- Front wall of a crusher's hinged hood, on the side where the hopper stands.
- Datum: shaft axis with the hood shut; x toward the hopper, z up.
- The hood's skin has an outer radius of 355 about a point 18 above the axis, and runs straight down from there to z 0. This wall closes its front end as far as the hopper allows.
- The hopper's near wall is at x 65. Behind it the fixed casing rises with an edge at x 63 and closes the rest.
- A 3 mm lip inside the hood covers x 40 to 67, behind both edges.
- At z 0 the wall comes down on the lower casing, from x -355 to the shaft opening.
- The rotor's hub, 96 across, turns in that opening. No fingertip may pass beside it; ISO 13857 allows a slot of 4.
- The hood swings up about x -366, z 6.
- Chips strike it from inside. 300 a year.

The hopper is fixed and the hood moves, so this wall covers only its own side of the front. It is flat 6 mm S235, cut by laser.

The upright edge stands at x 55. That is 10 from the hopper and 8 from the casing's edge, and the lip behind closes the slot. The hinge is far to the other side and low down, so this edge moves up and away from the hopper as soon as the hood lifts. It needs no more room than that.

The outer edge follows the skin's radius of 355, with the 18 straight below it, so the plate covers the skin's end and is welded round it.

The shaft opening has a radius of 52 about the axis. Round a hub of 96 that leaves (104 - 96) / 2 = 4, the widest slot allowed. The opening is cut in the same pass as the outline, which keeps the two in line.

The part in build123d (millimetres):

```python
"""Hood front, drawn about the shaft's axis as seen from outside: y is up here (the brief's z), and z points out of the hood."""

from build123d import *

PLATE_T = 6
CASE_R = 355
AIR_HOLE_D = 104
HOOD_RISE = 18  # straight skirt under the arch
HOOD_EDGE_X = 55  # the front wall ends beside the hopper


def arch(radius, rise):
    """A half round on a straight skirt, standing on the casing's joint."""
    with BuildSketch(mode=Mode.PRIVATE) as outline:
        with BuildLine():
            CenterArc((0, rise), radius, 0, 180)
            Polyline((-radius, rise), *([(-radius, 0), (radius, 0)] if rise else []), (radius, rise))
        make_face()
    return outline.sketch


with BuildPart() as wall:
    with BuildSketch():
        add(arch(CASE_R, HOOD_RISE))
        Circle(AIR_HOLE_D / 2, mode=Mode.SUBTRACT)
        Polygon((0, 0), (2 * CASE_R, 0), (2 * CASE_R, 2 * CASE_R), (HOOD_EDGE_X, 2 * CASE_R), (HOOD_EDGE_X, HOOD_RISE), (0, HOOD_RISE), align=None, mode=Mode.SUBTRACT)
    extrude(amount=PLATE_T)

result = wall.part
```
